Caps the front of a busway housing, 145 x 54 mm, and locates its conductors. In mm: x from the centreline, z from the underside, y outward from the housing's end.
- ST4.8 screws at x ±59, z 26.5; a 3 thick foam seal is squeezed to 2.
- Blades (copper channels, walls 2 thick, half-round tops) 7.5 wide, z 14 to 41, at x -37.5, -16.5, 4.5, 25.5 (live) and 46.5 (earth). Live ones are notched on top, y 18 to 29.6, down to z 34.
- Any live blade may push inward with 1,200 N and needs 4 to grow.
- Live sleeves, 10.5 wide, top z 42.9, with fins 15.4 wide up to z 14, have a 4.5 nick in the top fin at y 1.25, 7.6 right of each axis, z 12.8 to 14; hold them there. Their front ends lean back, from y 24.5 at z 14 to 18.4 at the top.
- Joint: face at y 29; ribs 6.5 wide, 7 proud between the live blades; slot 6.5 wide, 12 deep beside earth.
- Fitted from above; flame retardant; any mould must open straight.
- 10,000 a year.

The block insulates, seals and takes a lasting push, so it is flame-retardant PBT with 30 per cent glass, injection moulded.

A 5 mm flange covers the housing's end, and a hollow nose runs out to y 29. Both are open below each blade, so the block drops on from above. Pockets 11.5 mm wide at the back take the sleeves.

The push lands on the nose's face, where about 28 mm² of copper bears: 1,200 / 28 = 43 MPa. Behind it a tooth 7 mm long stands in each notch, with its underside at z 34.5. A 4 mm shelf across the pocket and a rib to the roof carry the force back. The tooth leaves 0.6 mm outside and 4 mm inside.

Four pegs, 4 x 4 x 2.5 mm, enter the sleeves' nicks. A 2 mm recess in the back sets the foam's squeeze, and bosses around the screws stop it there.

Ribs and key slot are cored from behind to keep walls at 1.8 to 3 mm. Draft is 1 degree outside and 0.6 in the cores.

The model, in CadQuery:

```python
"""Front block."""

import math

import cadquery as cq

WIDTH = 145
HEIGHT = 54
FLANGE = 5
SIDES = (-1, 1)
PITCH, POLE_OFFSET = 21, 4.5
POLES = [POLE_OFFSET + PITCH * i for i in range(-2, 3)]
*LIVE_X, EARTH_X = POLES  # in the order N, L1, L2, L3, PE
DIVIDERS = [x - PITCH / 2 for x in POLES]
STRIP = 2
GAP = 3.5
BAR_W, BAR_H, BAR_Z = GAP + 2 * STRIP, 27, 14
CHEEK_H = BAR_H - BAR_W / 2
SLEEVE_WALL = 1.2
SLEEVE_PLAY = 0.3
HEADROOM = 0.4  # more play over a conductor's back than beside its cheeks
SLEEVE_H = BAR_H + HEADROOM + SLEEVE_PLAY + SLEEVE_WALL
DECK, CHAMFER, CORNER_R = 47, 6, 0.5
SHOULDER = DECK - CHAMFER
PORT_X = 59
PORT_Z = 26.5
SLIDE_PLAY = 0.6
ROOF = BAR_Z + SLEEVE_H + SLIDE_PLAY
SCREW_HOLE = 5.5
NOSE_W, NOSE_Z, NOSE_L, NOTCH_W = 99.4, 15, 24, 101
NOSE_END = FLANGE + NOSE_L
BLOCK_WALL, BLOCK_R, DRAFT, CORE_DRAFT = 2, 1, 1, 0.6
*RIB_X, KEY_X = DIVIDERS[1:]
RIB_W, RIB_OUT, KEY_W, KEY_DEPTH = 7.5, 7, 6.5, 12
POCKET_W, WINDOW_TOP, BLADE_PLAY = 11.5, 37, 0.5
GUSSET_FROM, GUSSET_TO, GUSSET_L, GUSSET_PITCH, GUSSET_ROOT, GUSSET_TIP = -63, 67, 22, 14.5, 2.4, 1.6
BACK_DEPTH, BACK_RIM, BOSS_D, CORE_W, RIB_CORE_W, NOSE_ROOF = 2, 1.2, 9, 5.5, 3, 3  # coring
POCKET_DEPTH = NOSE_END - BLOCK_WALL
TOOTH_L = 7
TOOTH_Z = 34.5
SHELF_H, SHELF_BACK = 4, 1  # the shelf that backs a tooth begins behind the nose's face
PEG = 4
PEG_L = 2.5
PEG_X = 6
PEG_Z = 12
PORTS = [(side * PORT_X, PORT_Z) for side in SIDES]


def drafted(outlines, depth, taper=DRAFT):
    """Solids that run from upright outlines by depth towards -y, and narrow by the taper."""
    inset = abs(depth) * math.tan(math.radians(taper))
    solids = []
    for wire in outlines.vals():
        tip = wire.offset2D(-inset, "intersection")[0].translate(cq.Vector(0, -depth, 0))
        solids.append(cq.Solid.makeLoft([wire, tip]))
    return cq.Workplane().newObject(solids)


def rounded_rects(places, width, bottom, top, corners=None):
    """Upright rectangles at the places along x, with the selected corners rounded."""
    rect = cq.Workplane().rect(width, top - bottom)
    outline = rect.val().fillet2D(BLOCK_R, rect.vertices(corners).vals())
    return (
        cq.Workplane("XZ")
        .pushPoints([(x, (bottom + top) / 2) for x in places])
        .eachpoint(lambda loc: outline.moved(loc), True)
    )


def arch(plane, grow, lift=0):
    """The conductor's outline, with its cheeks and back moved out by grow, and its back up by lift."""
    radius, cheek = BAR_W / 2 + grow, CHEEK_H + lift
    return (
        plane.moveTo(-radius, 0)
        .lineTo(radius, 0)
        .lineTo(radius, cheek)
        .threePointArc((0, cheek + radius), (-radius, cheek))
        .close()
    )


def flange_outline():
    """The flange's corners, without the notch under the nose."""
    side = WIDTH / 2
    right = [(side - CHAMFER, 0), (side, CHAMFER), (side, SHOULDER), (side - HEIGHT + SHOULDER, HEIGHT)]
    return right + [(-x, z) for x, z in reversed(right)]


def block_outside():
    """An end block before it is hollowed: its back lies on y = 0, its nose points to -y."""
    left, right = POLE_OFFSET - NOTCH_W / 2, POLE_OFFSET + NOTCH_W / 2
    notch = [(left, 0), (left, NOSE_Z), (right, NOSE_Z), (right, 0)]
    flange = cq.Workplane("XZ").polyline(flange_outline() + notch).close().val()
    flange = flange.fillet2D(CORNER_R, flange.Vertices())
    block = drafted(cq.Workplane(obj=flange), FLANGE)

    nose = rounded_rects([POLE_OFFSET], NOSE_W, NOSE_Z, DECK, ">Y")
    block = block.union(drafted(nose, NOSE_END))

    # three ribs and a slot key the joint
    ribs = (
        cq.Workplane("XZ")
        .pushPoints([(x, (NOSE_Z + DECK) / 2) for x in RIB_X])
        .rect(RIB_W, DECK - NOSE_Z)
    )
    block = block.union(drafted(ribs, NOSE_END + RIB_OUT))

    for side in SIDES:  # gussets below and above the screws
        z = PORT_Z + side * GUSSET_PITCH / 2
        middle = (GUSSET_FROM + GUSSET_TO) / 2
        gusset = (
            cq.Workplane("XZ", origin=(middle, -FLANGE, z))
            .rect(GUSSET_TO - GUSSET_FROM, GUSSET_ROOT)
            .workplane(offset=GUSSET_L)
            .center(POLE_OFFSET - middle, 0)
            .rect(NOSE_W - BLOCK_WALL, GUSSET_TIP)
            .loft(ruled=True)
        )
        block = block.union(gusset)

    key = cq.Workplane("XZ", origin=(KEY_X, -NOSE_END, HEIGHT / 2)).rect(KEY_W, HEIGHT)
    return block.cut(drafted(key, -KEY_DEPTH))


def gasket_recess():
    """The flange's back, less its rim, the nose's root and two bosses that stop the screws' squeeze."""
    outline = cq.Workplane("XZ").polyline(flange_outline()).close().offset2D(-BACK_RIM, "intersection")
    root = cq.Workplane("XZ", origin=(POLE_OFFSET, 0, ROOF / 2)).rect(NOTCH_W + 2 * BACK_RIM, ROOF)
    bosses = cq.Workplane("XZ").pushPoints(PORTS).circle(BOSS_D / 2).extrude(BACK_DEPTH, taper=-DRAFT)
    return drafted(outline, BACK_DEPTH).cut(drafted(root, BACK_DEPTH, -DRAFT)).cut(bosses)


def end_block():
    floor, roof = NOSE_Z + BLOCK_WALL, DECK - NOSE_ROOF
    block = block_outside().cut(gasket_recess())
    for places, width, bottom, top, reach in (
        (POLES, POCKET_W, 0, roof, POCKET_DEPTH),  # pockets for the sleeves
        (POLES, POCKET_W, 0, WINDOW_TOP, NOSE_END),  # air beside the blades' cheeks
        (RIB_X, CORE_W, floor, roof, POCKET_DEPTH),  # cores behind the ribs
        (RIB_X, RIB_CORE_W, floor, roof, POCKET_DEPTH + RIB_OUT),  # cores in the ribs
        ([KEY_X], CORE_W, floor, roof, POCKET_DEPTH - KEY_DEPTH),  # core behind the key slot
    ):
        block = block.cut(drafted(rounded_rects(places, width, bottom, top), reach, CORE_DRAFT))

    # guides the earth blade
    guide = arch(cq.Workplane("XZ", origin=(EARTH_X, -POCKET_DEPTH, BAR_Z)), BLADE_PLAY, HEADROOM)
    block = block.cut(drafted(guide, BLOCK_WALL))

    # anchor teeth
    shelf_plane = cq.Workplane("XZ", origin=(0, SHELF_BACK - NOSE_END, 0))
    teeth = (
        shelf_plane.pushPoints([(x, (TOOTH_Z + WINDOW_TOP) / 2) for x in LIVE_X])
        .rect(BAR_W, WINDOW_TOP - TOOTH_Z)
        .extrude(SHELF_BACK)
    )
    block = block.union(teeth)

    # a shelf across the pocket, in line with the blade's push
    shelf_plane = cq.Workplane("XZ", origin=(0, SHELF_BACK - NOSE_END, 0))
    shelves = shelf_plane.pushPoints([(x, TOOTH_Z + SHELF_H / 2) for x in LIVE_X]).rect(POCKET_W, SHELF_H)
    block = block.union(drafted(shelves, SHELF_BACK - TOOTH_L, CORE_DRAFT))

    # a rib ties it to the roof
    tie_z = TOOTH_Z + SHELF_H / 2
    shelf_plane = cq.Workplane("XZ", origin=(0, SHELF_BACK - NOSE_END, 0))
    ties = shelf_plane.pushPoints([(x, (tie_z + roof) / 2) for x in LIVE_X]).rect(BLOCK_WALL, roof - tie_z)
    block = block.union(drafted(ties, SHELF_BACK - TOOTH_L, CORE_DRAFT))

    holes = cq.Workplane("XZ").pushPoints(PORTS).circle(SCREW_HOLE / 2).extrude(FLANGE, taper=CORE_DRAFT)
    return block.cut(holes)


def pegs():
    outlines = (
        cq.Workplane("XZ")
        .pushPoints([(x + PEG_X + PEG / 2, PEG_Z + PEG / 2) for x in LIVE_X])
        .rect(PEG, PEG)
    )
    return drafted(outlines, PEG_L)


result = end_block().union(pegs())
```
